Eight M5 cap screws, class 12.9, fasten the thin steel cup of a strain-wave gear to its output shaft. Please design what goes under their heads; 8 a year, one in each large robot joint.

The screws stand on a 24 circle and their heads are 8.5 across. The cup's boss has an outside diameter of 32 and a 16 bore, and the shaft's pilot ends 0.5 below the boss's face. The gear's input hub turns 13 mm above that face, and the screw heads, 5 high, must stay well clear of it. The joint passes 70 N m by friction alone, so the screws are tightened hard and must not work loose.

The heads reach 12 + 4.25 = 16.25 from the axis, a little past the edge of the boss at 16. A single disc of 33 diameter carries all eight in full and spreads their load over the boss. Separate washers would overlap the edge even further.

It is 2 mm thick. With 5 mm heads on top, 6 mm remain to the turning hub.

To pass 70 N m at 12 mm radius, each screw needs about 5 kN of preload at a friction of 0.15, so a hard, even seat matters more than weight. Mild steel sheet is laser-cut and tumbled to take off the burrs. The eight holes are 5.5, and the middle stays closed, since the pilot ends below the boss's face.

CAD program (OpenSCAD, mm):

```openscad
// Cup washer 20.

$fn = 96;

CLEAR = 5.5;  // M5
CUP_WASHER_T = 2;

boss = 32;
boss_pcd = 24;
boss_screws = 8;

eps = 0.01;

module circle_of(d, count, start = 45) {
    for (k = [0 : count - 1])
        rotate([0, 0, start + 360 * k / count])
            translate([d / 2, 0, 0])
                children();
}

module cup_screws() {
    circle_of(boss_pcd, boss_screws, 0)
        translate([0, 0, -eps])
            cylinder(d = CLEAR, h = CUP_WASHER_T + 2 * eps);
}

module disc() {
    difference() {
        cylinder(r = boss / 2 + 0.5, h = CUP_WASHER_T);
        cup_screws();
    }
}

disc();
```
